- Keeps a battery pack in its pocket when a small robot is carried, tipped or turned over.
- Datum: middle of the pack's top face, z 0.
- Pack: four AA cells side by side, 58 mm wide across the strap's run (y) and 51.5 mm long, 90 g. Ribs round it stop it sideways.
- Two screw posts at x −3.7, y ±35.6, tops at z 2, 6 mm across, piloted for 2.6 mm tapping screws with 4.9 mm heads.
- A foam pad, 54 × 10 × 3 mm, will be stuck on the underside and pressed to 2 mm against the cells.
- A circuit board, screwed down in its turn, covers the strap and both posts. Its soldered pins hang down to z 12.
- Load: the pack's 0.9 N, and the pad's steady squeeze for years, at up to 45 °C while charging.
- 50,000 a year; the battery must be replaceable with a screwdriver.

The load is small but never stops, so stiffness matters more than strength. A plain bar would slowly bow upward over its 71 mm span and let the pad go slack.

The strap is moulded in ABS, 12 mm wide, 79.2 mm long and 2 mm thick. Two ribs on top, 3 mm high and 1.3 mm thick, run almost from screw to screw. They raise the section's second moment from 8 to about 50 mm⁴, for 28% more plastic. Their tops reach z 7, well below the board's pins.

The underside is flat. It rests on both posts at z 2 and gives the pad a clean face with 1 mm to spare on each side.

The ribs stand 8.3 mm apart, so the 4.9 mm heads sit on the flat plate between them, round 2.9 mm holes. Once the robot's shell and the board are unscrewed, two screws free the strap.

CAD program (OpenSCAD, mm):

```openscad
// Battery strap, built about the middle of its underside: x -3.7, y 0, z 2 from the brief's datum.

$fn = 96;

WALL = 2;
DRAFT = 1;
CLEAR_D = 2.9;
STRAP_Y = 35.6;
STRAP_W = 12;
CORNER_R = 4;
RIB_W = 1.3;
RIB_H = 3;
eps = 0.01;

// A rectangular plate with round corners of radius r, narrowing upward by the draft.
module plate(wide, long, high, r, draft = DRAFT) {
    hull()
        for (x = [-1, 1], y = [-1, 1])
            translate([x * (wide / 2 - r), y * (long / 2 - r), 0])
                cylinder(h = high, r1 = r, r2 = r - high * tan(draft));
}

// A rectangular rib: wide by long at its foot, narrowing upward by the draft.
module rib(wide, long, high, draft = DRAFT) {
    inset = 2 * high * tan(draft);
    linear_extrude(height = high, scale = [1 - inset / wide, 1 - inset / long])
        square([wide, long], center = true);
}

difference() {
    union() {
        plate(STRAP_W, 2 * STRAP_Y + 8, WALL, CORNER_R);
        for (side = [-1, 1])
            translate([side * (STRAP_W / 2 - 1.2), 0, WALL])
                rib(RIB_W, 2 * STRAP_Y - 2, RIB_H);
    }
    for (side = [-1, 1])
        translate([0, side * STRAP_Y, -eps])
            cylinder(h = WALL + 2 * eps, d = CLEAR_D);
}
```
